Datum: x from the tray's middle, y rearward, z from mid-height. This housing carries the latch at the left front of a server drive tray.

- Steel flanges 13.4 apart end at y -9.6. A wall at y -0.8 has a 2.2 tapping screw at x -30.5.
- Button: 9 × 10.5 at x -25, back at y -15.1, stroke 1.6. It has a 2.2 stem, which stands in a hollow 4.9 across and 1 deep in the button's back, and two legs 3.6 wide reaching z ±5.2, with barbs that catch at y -8.
- Pawl: 1.6 trunnions, 10.8 overall, at x -17, y -2.35, pulled forward with 20 N. Its hook works to the right.
- Lever: its end slants from x -19.5 at y -17 to x -15.7 at y -10.4. It must stop at y -8.5, x -15.
- Light guides: 2 × 1.8, ending at y -16.7, x -34, z ±4.2.
- EMI spring: fingers 3.2 wide at x -29, -20.7 and -12.4 hook in through both flanges. Their tips reach in to z ±6 at about y -6.

Plastics must be V-0. 300,000 a year, from a mould without slides.

Everything here opens either forward or rearward, so a two-half mould in PC-ABS V0 makes it. The button's pocket and the status panel face the front. The latch room, the screw boss and the trunnion slots face the back, where the steel wall closes the slots.

The nose is 15 high and butts on the flanges. Behind it a collar 13.2 high plugs between them with 0.1 each side. The pawl's pull runs into the closed front ends of its 1.8 wide slots. The right side is slanted to follow the lever's end and open for the hook, and the end of its 1.1 wall at y -8.5 stops the lever.

A sleeve guides the button's stem over 5.3 and cheeks guide its legs, so an off-centre push does not jam it. The pocket's floor ends the stroke after 1.6. Funnels behind the two lamp windows lead the light guides in during blind assembly.

CAD program (CadQuery, mm):

```python
"""Button housing."""

import cadquery as cq

DRAFT = 0.6
FIT = 0.1
SHEET = 0.8
HEIGHT = 15
FRONT = -9.6
LEFT = -37
SCREW_X = -30.5
FACE, SHOULDER, COLLAR_END = -17, FRONT, -8
HOUSING_X0, HOUSING_X1, CORNER_X, JAMB_Y, WALL = -37.2, -14.4, -20.4, -8.5, 1.1
SLANT = [(CORNER_X, FACE), (HOUSING_X1 - WALL, JAMB_Y)]
PANEL_X, PANEL_W, PANEL_H, PANEL_DEPTH = -33.8, 4.8, 12.6, 0.3
LAMP_X, LAMP_Z, DOT_D, DOT_DEPTH = -34, 4.2, 2, 0.15
FUNNEL, LEAD_IN = 0.6, 0.5  # for the light pipe's noses, and into the channel
PLUG_H, ROOM_H, BEARING_H, BEARING_X, PANEL_BACK, BOSS_D, PILOT_D = 13.2, 10.8, 8.4, -18.8, -15.5, 4.4, 1.85
BUTTON_X, BUTTON_W, BUTTON_H, BUTTON_T, BUTTON_PROUD, BUTTON_GAP, STROKE = -25, 9, 10.5, 2.4, 0.5, 0.5, 1.6
BUTTON_BACK = FACE - BUTTON_PROUD + BUTTON_T
POCKET_X, POCKET_FLOOR = BUTTON_X - BUTTON_W / 2 - BUTTON_GAP, BUTTON_BACK + STROKE
ROOM_FLOOR = POCKET_FLOOR + 1
LEG_W = 3.6
LEG_OUT = 5.2
LEG_ROOT = 4
BARB_L = 1.6
STEM_D = 2.2
PLAY = 0.15
SLEEVE_D, SLEEVE_FRONT, SLEEVE_END = 4.3, POCKET_FLOOR - 0.9, -9.1  # guides the stem over 5.3
CHEEK_T, CHEEK_LOW, CHEEK_HIGH, CHEEK_END = 1.2, 3, 4.9, COLLAR_END + BARB_L + STROKE  # guide the legs over 7 to 8.7, below the EMI fingers' tips
PAWL_X = -17
PAWL_Y = -2.35
TRUNNION_D = 1.6
TRUNNION_H = 10.8
PIPE_W = 2
PIPE_H = 1.8


def across(y):
    """The plane (x, z) at y; it faces the front."""
    return cq.Workplane("XZ", origin=(0, y, 0))


def span(y, a0, a1, height):
    """A rectangle from a0 to a1, centred in its height, on the plane at y."""
    return across(y).center((a0 + a1) / 2, 0).rect(a1 - a0, height)


def housing_rooms():
    """The two rooms that open to the back: one for the latch, one that funnels the light pipe's noses into their windows."""
    depth = COLLAR_END - ROOM_FLOOR
    rooms = (
        span(COLLAR_END, LEFT + WALL, BEARING_X, ROOM_H)
        .extrude(depth, taper=DRAFT)
        .union(span(COLLAR_END, LEFT + WALL, HOUSING_X1 - WALL, BEARING_H).extrude(depth, taper=DRAFT))
        .union(
            span(ROOM_FLOOR, LEFT + WALL + FIT, POCKET_X - WALL, ROOM_H - 2 * FIT)
            .extrude(ROOM_FLOOR - PANEL_BACK, taper=DRAFT)
        )
    )
    for side in (-1, 1):
        funnel = (
            across(PANEL_BACK)
            .center(LAMP_X, side * (LAMP_Z - 0.45 * FUNNEL))
            .rect(PIPE_W + 2 * FIT + 2 * FUNNEL, PIPE_H + 2 * FIT + FUNNEL)
            .workplane(offset=FUNNEL)
            .center(0, side * 0.45 * FUNNEL)
            .rect(PIPE_W + 2 * FIT, PIPE_H + 2 * FIT)
            .loft(ruled=True)
        )
        rooms = rooms.union(funnel)
    return rooms


# Nose, and the collar that fits between the flanges
housing = (
    span(SHOULDER, HOUSING_X0, HOUSING_X1, HEIGHT)
    .extrude(SHOULDER - FACE, taper=DRAFT)
    .faces("<Y").edges().chamfer(0.3)
    .union(span(SHOULDER, LEFT, HOUSING_X1, PLUG_H).extrude(SHOULDER - COLLAR_END))
    .cut(housing_rooms())
)

# Left wall, pawl bearing and screw boss
housing = (
    housing
    .union(span(COLLAR_END, LEFT, LEFT + WALL, PLUG_H).extrude(COLLAR_END + 2.5, taper=DRAFT))
    .faces(">Y").edges("<Z or >Z").chamfer(LEAD_IN)
)
bearing = (
    across(COLLAR_END)
    .center((BEARING_X + HOUSING_X1) / 2, 0)
    .rarray(1, (PLUG_H + BEARING_H) / 2, 1, 2)
    .rect(HOUSING_X1 - BEARING_X, (PLUG_H - BEARING_H) / 2)
    .extrude(COLLAR_END + SHEET, taper=DRAFT)
    .union(span(COLLAR_END, HOUSING_X1 - WALL, HOUSING_X1, PLUG_H).extrude(COLLAR_END + SHEET, taper=DRAFT))
)
housing = housing.union(bearing).faces(">Y").edges("<Z or >Z").chamfer(LEAD_IN)
trunnion_slot = (
    cq.Workplane("XY")
    .center(PAWL_X, PAWL_Y + 2)
    .slot2D(4 + TRUNNION_D + 2 * FIT, TRUNNION_D + 2 * FIT, 90)
    .extrude(TRUNNION_H / 2 + PLAY, both=True)
)
boss = across(-SHEET).center(SCREW_X, 0).circle(BOSS_D / 2 - FIT).extrude(-SHEET - PANEL_BACK, taper=-DRAFT)
pilot = across(-SHEET).center(SCREW_X, 0).circle(PILOT_D / 2).extrude(-SHEET - ROOM_FLOOR, taper=DRAFT)
housing = housing.cut(trunnion_slot).union(boss).cut(pilot)

# Slanted side, through which the pawl's hook looks out
housing = housing.cut(
    cq.Workplane("XY")
    .polyline([*SLANT, (0, JAMB_Y), (0, FACE)])
    .close()
    .extrude(HEIGHT, both=True)
)

# Button pocket, with the ways for the legs
pocket = (
    span(FACE, POCKET_X + 0.8, -0.8, BUTTON_H + 2 * BUTTON_GAP - 2 * 0.8)
    .offset2D(0.8)
    .extrude(FACE - POCKET_FLOOR, taper=DRAFT)
)
way_low, way_high = LEG_ROOT - 0.5, LEG_OUT + FIT
ways = (
    across(ROOM_FLOOR)
    .center(BUTTON_X, 0)
    .rarray(1, way_low + way_high, 1, 2)
    .rect(LEG_W + 2 * FIT, way_high - way_low)
    .extrude(ROOM_FLOOR - POCKET_FLOOR)
)
housing = housing.cut(pocket).cut(ways)

# The button's guides: a cheek on either side of each leg, and a sleeve round the stem
for high, end in ((CHEEK_HIGH, CHEEK_END), (ROOM_H / 2 + FIT, COLLAR_END)):
    housing = housing.union(
        across(ROOM_FLOOR)
        .center(BUTTON_X, 0)
        .rarray(LEG_W + 2 * FIT + CHEEK_T, CHEEK_LOW + high, 2, 2)
        .rect(CHEEK_T, high - CHEEK_LOW)
        .extrude(ROOM_FLOOR - end, taper=DRAFT)
    )
for end in (SLEEVE_FRONT, SLEEVE_END):
    housing = housing.union(
        across(ROOM_FLOOR).center(BUTTON_X, 0).circle(SLEEVE_D / 2).extrude(ROOM_FLOOR - end, taper=DRAFT)
    )
housing = housing.cut(
    across(SLEEVE_FRONT)
    .center(BUTTON_X, 0)
    .circle(STEM_D / 2 + FIT)
    .extrude(SLEEVE_FRONT - SLEEVE_END, taper=DRAFT)
)

# Status panel, with two windows and a blind dot between them
panel = (
    across(FACE)
    .center(PANEL_X, 0)
    .rect(PANEL_W, PANEL_H)
    .extrude(-PANEL_DEPTH)
    .edges("|Y").fillet(0.4)
)
windows = (
    across(FACE)
    .pushPoints([(LAMP_X, -LAMP_Z), (LAMP_X, LAMP_Z)])
    .rect(PIPE_W + 2 * FIT, PIPE_H + 2 * FIT)
    .extrude(FACE - PANEL_BACK)
)
dot = across(FACE).center(LAMP_X, 0).circle(DOT_D / 2).extrude(-PANEL_DEPTH - DOT_DEPTH)
housing = housing.cut(panel).cut(windows).cut(dot)

result = housing
```
